I need the pivot on which the thumb of our artificial hand swings from side to side. It joins the two cheeks of an aluminium frame. Distances are from the outer face of the first cheek:

- 0 to 3.8 mm: M3 thread
- 3.8 to 4.8 mm: 4 mm locating bore
- 4.8 to 15.9 mm: open gap
- 15.9 to 19 mm: second cheek, 6.5 mm bore

In the gap sits the thumb's aluminium root, with a 4.03 mm reamed hole. It turns 54° and slides 1.7 mm along the pivot whenever the wearer resets the thumb, and a sheave with a 4.1 mm bore turns between its halves. A 6 mm spring round the pivot stands in a pocket of the root whose floor is at 12.2 mm; the pivot has to back its other end, 4.8 mm away. Nothing may stand out of the frame. A knock on the thumb puts about 1 kN across the pivot near the first cheek. It must come out for service, and gets damp. Ten a year.

One stepped screw covers thread, bearing and spring seat. Its length is 19 mm, flush with both faces.

The shank is 3.97 mm in diameter and runs from 3.8 to 17 mm. Its shoulder seats on the bottom of the locating bore, so the screw can be tightened home without pinching the thumb, and the bore, not the M3 thread, takes the side load. Across the shank 1 kN is about 80 MPa in shear. A relief 0.9 mm long and 2.3 mm in diameter ends the thread clear of the shoulder. Nothing in the screw's shape keeps the turning thumb and its knocks from working it loose, so put a drop of low-strength thread locker in the tapped hole, clear of the shank; a screwdriver still frees it for service.

The head starts at 17 mm, which is where the spring's end has to be. It is 6.47 mm across, so it is also guided in the second cheek, and 2 mm thick. A slot 0.8 mm wide and 1 mm deep takes a screwdriver.

The root slides on this pivot, so the surface must be hard and smooth, and it gets damp: 420 stainless, turned, slotted, hardened to 45 HRC and ground on its running diameters.

CAD program (CadQuery, mm):

```python
"""Swing pivot, along x with its head at the + end. x = 0 is the middle of the frame, 9.5 mm from the first cheek's outer face."""

import cadquery as cq

RUN = 0.03
LEAD_IN = 0.3
STOUT_SCREW = 3
ROOT_TONGUE = 9.4
SWING_PIN, SWING_PILOT, SWING_HEAD, SWING_RELIEF, DRIVER_SLOT = 4, 1, (6.5, 2), (2.3, 0.9), (0.8, 1)  # a shoulder screw let into the cheek, M3 at its tip
LOCK_TRAVEL = 1.7
YOKE_L = 19
FAR = 60  # a cut that goes right through

YOKE_GAP = (-ROOT_TONGUE / 2, ROOT_TONGUE / 2 + LOCK_TRAVEL)
SWING_SHOULDER = YOKE_GAP[0] - SWING_PILOT


def pivot_profile():
    """The half section (x, radius) of the swing pivot, from its tip."""
    end, tip, pin, head = YOKE_L / 2, STOUT_SCREW / 2, (SWING_PIN - RUN) / 2, (SWING_HEAD[0] - RUN) / 2
    neck, width = SWING_RELIEF
    return [
        (-end, 0),
        (-end, tip - LEAD_IN),
        (LEAD_IN - end, tip),
        (SWING_SHOULDER - width, tip),
        (SWING_SHOULDER - width, neck / 2),
        (SWING_SHOULDER, neck / 2),
        (SWING_SHOULDER, pin),
        (end - SWING_HEAD[1], pin),
        (end - SWING_HEAD[1], head),
        (end, head),
        (end, 0),
    ]


def driver_slot(end):
    width, depth = DRIVER_SLOT
    return cq.Workplane("XY").box(2 * depth, FAR, width).translate((end, 0, 0))


# It is screwed home on its shoulder; the root turns and slides on it, and its head backs the spring in the root's pocket
result = (
    cq.Workplane("XY")
    .polyline(pivot_profile())
    .close()
    .revolve(360, (0, 0, 0), (1, 0, 0))
    .cut(driver_slot(YOKE_L / 2))
)
```
